- Seals a robot's dry room, closed from below by a screwed plastic cover, against 3 m of water.
- Datum: main axis; x forward, angles from forward, mm.
- Faces: flat, held 1.55 apart by 5.9 mm round stops at 24 screws.
- Screws: radius 122.5 about (23, 0), −37.5 to 37.5° every 15°; (84, 77.5), (73, −77.5), (96, −107); about the axis, radius 49 at 27° and every 39° (eight), 56 at −16°, 65 at −42°, 86 at 13, 30, 46, −14, −45°.
- Dry openings: motor well, 86 across, on the axis; lead channel, 16 wide, at −30° from well to front room; front room, radius 126 about (23, 0), 162 wide, rear edge at the barrel, radius 95.8; cable dome, radius 16 about (96, −94). A wall 3 thick runs round these two, and their nine screws go into bosses 9.6 across.
- Wet: riser bore, 35.2 across, at (70, 0).
- Cover's edge: in front the outside of that wall, and radius 81 to the rear; a disc 108 across on the axis; a bridge between the two from −49 to −12°. At 55.5° to each side it stops short of the barrel's skirt, which hangs below the faces.
- The cover is thin and may bow.
- 1,500 a year.

The stops fix the squeeze, whatever the screws' torque: 2 mm sheet goes down to 1.55 mm, or by 22.5%. In soft EPDM of 40 Shore A that presses with roughly 0.35 MPa, against 0.03 MPa of water.

One piece encloses well, channel, front room and dome, so there is no joint between separate seals. It is flat, so a knife die cuts it from sheet and no rubber mould is needed.

Under the barrel's floor a full sheet would push the cover down between its screws. There it is only a band, 4.5 mm wide round the well and 5.5 mm beside the channel, where 1 mm of it overhangs the opening, with an ear 9.8 mm across at each screw. The holes are 6.1 mm, which clears the stops by 0.1 mm all round and leaves 1.85 mm of rubber in an ear. At the screw at radius 56 the cover's edge trims this to 0.86 mm on one side. That strip may tear, but it lies on the wet side, and 2.5 mm of pressed rubber still part the hole from the channel. Round the front room it stays broad, out to the cover's edge, though only the 3 mm wall and the bosses press it there. The seal is narrowest on the bosses: water comes up the screws' holes, and only (9.6 − 6.1) / 2 = 1.75 mm of pressed rubber parts it from the room. At the room's rear the rubber is a band again, 6.8 mm wide, of which the barrel's floor presses 5.8 mm. The riser's bore lies outside the band, on the wet side.

The part in CadQuery (millimetres):

```python
"""Cover gasket."""

import math
import cadquery as cq

WALL = 3
SKIRT_Z = 82
FLOOR_Z = 93
CAN_R, CAN_TAPER = 95.4, 2  # at the skirt's edge
FRONT = (23, 0)  # centre of the front room's and the cover's arcs
FOOT_R = 129
FOOT_W = 168
FOOT_ANGLE = 57  # the skirt is open this far to each side of the front
CABLE_AT = (96, -94)
DOME_R = 19
WELL_R = 46
CHANNEL_ANGLE = -30
CHANNEL_W = 16
RISER_X = 70
RISER_D = 38
GASKET_T = 2
GASKET_STOP_D = 5.9
GASKET_BAND = 4.5


def tan(angle):
    return math.tan(math.radians(angle))


def polar(r, angle, about=(0, 0)):
    return about[0] + r * math.cos(math.radians(angle)), about[1] + r * math.sin(math.radians(angle))


def can_r(z):
    """The barrel's outer radius at a height."""
    return CAN_R + (z - SKIRT_Z) * tan(CAN_TAPER)


FOOT_SCREWS = [*(polar(FOOT_R - 6.5, 15 * k - 37.5, FRONT) for k in range(6)), (84, FOOT_W / 2 - 6.5), (73, 6.5 - FOOT_W / 2), (CABLE_AT[0], CABLE_AT[1] - 13)]
FLOOR_SCREWS = [*(polar(49, 27 + 39 * k) for k in range(8)), polar(56, -16), polar(65, -42), *(polar(86, a) for a in (13, 30, 46, -14, -45))]


def discs(d, points=((0, 0),)):
    return cq.Workplane("XY").pushPoints(list(points)).circle(d / 2).extrude(GASKET_T)


def sector(r0, r1, a0, a1):
    mid = (a0 + a1) / 2
    return (
        cq.Workplane("XY")
        .moveTo(*polar(r0, a0))
        .lineTo(*polar(r1, a0))
        .threePointArc(polar(r1, mid), polar(r1, a1))
        .lineTo(*polar(r0, a1))
        .threePointArc(polar(r0, mid), polar(r0, a0))
        .close()
        .extrude(GASKET_T)
    )


def channel(w):
    """A straight band of width w."""
    r0, r1 = 30, 104
    return (
        cq.Workplane("XY")
        .moveTo((r0 + r1) / 2, 0)
        .rect(r1 - r0, w)
        .extrude(GASKET_T)
        .rotate((0, 0, 0), (0, 0, 1), CHANNEL_ANGLE)
    )


def foot_plan(inset=0.0):
    r, w, corner = FOOT_R - inset, FOOT_W / 2 - inset, max(12 - inset, 2)
    x = FRONT[0] + math.sqrt(r * r - w * w)
    return (
        cq.Workplane("XY")
        .moveTo(45, 13 - w)
        .lineTo(71, -w)
        .lineTo(x, -w)
        .threePointArc((FRONT[0] + r, 0), (x, w))
        .lineTo(71, w)
        .lineTo(45, w - 13)
        .close()
        .extrude(GASKET_T)
        .edges("|Z")
        .edges(">X")
        .fillet(corner)
    )


def dome_plan(r):
    rear, front = polar(r, 181.5, CABLE_AT), polar(r, -1.5, CABLE_AT)
    return (
        cq.Workplane("XY")
        .moveTo(*polar(36, 91.5, rear))
        .lineTo(*rear)
        .threePointArc(polar(r, 270, CABLE_AT), front)
        .lineTo(*polar(36, 88.5, front))
        .close()
        .extrude(GASKET_T)
    )


def cover_plan():
    return (
        foot_plan()
        .union(dome_plan(DOME_R))
        .cut(discs(162))
        .cut(sector(70, 99, FOOT_ANGLE - 1.5, 90))
        .cut(sector(70, 99, -90, 1.5 - FOOT_ANGLE))
        .union(sector(50, 85, -49, -12))
        .union(discs(108))
        .cut(discs(RISER_D - 2.8, [(RISER_X, 0)]))
    )


window = (
    foot_plan(11.5)
    .cut(discs(2 * can_r(FLOOR_Z) + 2))
    .cut(cq.Workplane("XY").pushPoints([(40, 75), (40, -75)]).rect(80, 30).extrude(GASKET_T))
    .union(discs(2 * (WELL_R - WALL)))
    .union(channel(CHANNEL_W - 2))
    .union(
        cq.Workplane("XY")
        .moveTo(CABLE_AT[0], (CABLE_AT[1] - 60) / 2)
        .slot2D(-60 - CABLE_AT[1] + 14, 14, 90)
        .extrude(GASKET_T)
    )
)

# under the floor it is a narrow band with an ear at each screw, so that the cover doesn't bow
spare = (
    discs(180)
    .cut(discs(2 * (WELL_R - WALL + GASKET_BAND)))
    .cut(channel(CHANNEL_W + 2 * GASKET_BAND))
    .cut(discs(9.8, FLOOR_SCREWS))
)

gasket = (
    cover_plan()
    .cut(spare)
    .cut(window)
    .cut(discs(GASKET_STOP_D + 0.2, FOOT_SCREWS + FLOOR_SCREWS))
    .solids()
    .sort(lambda s: s.Volume())
    .last()
)

result = cq.Workplane(obj=gasket.val())
```
